- Job: carries the padded board of a sit-up bench on its single central tube, and stops the board rolling when someone sits on its edge.
- The tube is 38 x 38 mm steel with 4 mm corners, still bare at this stage; it is powder coated later.
- Datum: the middle of the tube's top face. The board's flat underside lies 5 mm above it.
- The board is held by M8 bolts from below, 65 mm to each side, with 24 mm washers and 13 mm heads that need a socket. Their places can be 2 mm out.
- The cover is turned under the board from 120 mm outward on each side; stay inside that.
- Load: 1,200 N down on the board's edge, 142 mm from the middle, taken by one of these parts alone.
- 90,000 a year, three to a bench.

The load is mostly a moment: 1,200 N x 123 mm is 147 N m at the tube's flank. A flat bar would need to be thick, so I press a channel from 2 mm S235, 200 mm long, with flanges 36 mm deep beside the tube. That gives about 107 MPa there. The flanges taper to 10 mm at the tips, where the moment runs out. The hardest place is the bolt hole: if the board bears only on the tip, it sees about 180 MPa, still below 235.

A notch 38.4 mm wide lets the channel sit astride the tube, its edges resting on the top face. Both flanges are welded down both of the tube's sides, over about 27 mm each, so the welds resist roll with their full depth. The web lies against the board.

Inside, the channel is 36 mm wide, which leaves room for a socket round the bolt head. The 12 mm holes give an M8 bolt 2 mm each way. Notch and tip corners are rounded to 2 mm for the press tool.

CAD program (FreeCAD, mm):

```python
"""Strap. A channel under the board, notched to sit astride the spine; its flanges are welded all down the spine's sides. z = 0 is the web's underside, 3 mm above the tube's top face."""

import FreeCAD as App
import Part
from FreeCAD import Vector

SPINE_W = 38
STRAP_L = 200
STRAP_W = 36
STRAP_T = 2
STRAP_ROOT = 36
STRAP_TIP = 10
STRAP_RISE = 5
STRAP_NOTCH, STRAP_HOLES, STRAP_HOLE = SPINE_W + 0.4, 130, 12  # the wide holes take up the weldment's scatter

tip, notch, seat = STRAP_L / 2, STRAP_NOTCH / 2, STRAP_T - STRAP_RISE
outline = [
    (tip, STRAP_T),
    (tip, -STRAP_TIP),
    (notch, -STRAP_ROOT),
    (notch, seat),
    (-notch, seat),
    (-notch, -STRAP_ROOT),
    (-tip, -STRAP_TIP),
    (-tip, STRAP_T),
]

# the channel's inside, its top on z = 0
inside = Part.makeBox(STRAP_W, STRAP_L, STRAP_ROOT, Vector(-STRAP_W / 2, -STRAP_L / 2, -STRAP_ROOT))
edges = [e for e in inside.Edges if e.BoundBox.YLength > 1 and e.BoundBox.ZMin > -1]
inside = inside.makeFillet(STRAP_T, edges)

half = STRAP_W / 2 + STRAP_T
points = [Vector(-half, y, z) for y, z in outline]
strap = Part.Face(Part.makePolygon(points + points[:1])).extrude(Vector(2 * half, 0, 0))

# the outline's corners, all but the top two
edges = [e for e in strap.Edges if e.BoundBox.XLength > 1 and e.BoundBox.ZMax < 0]
strap = strap.makeFillet(STRAP_T, edges)

# the long top edges
edges = [e for e in strap.Edges if e.BoundBox.YLength > 1 and e.BoundBox.ZMin > 0]
strap = strap.makeFillet(2 * STRAP_T, edges)

strap = strap.cut(inside)
for y in (-STRAP_HOLES / 2, STRAP_HOLES / 2):
    strap = strap.cut(Part.makeCylinder(STRAP_HOLE / 2, 3 * STRAP_T, Vector(0, y, -STRAP_T)))

result = strap
Part.show(result)
```
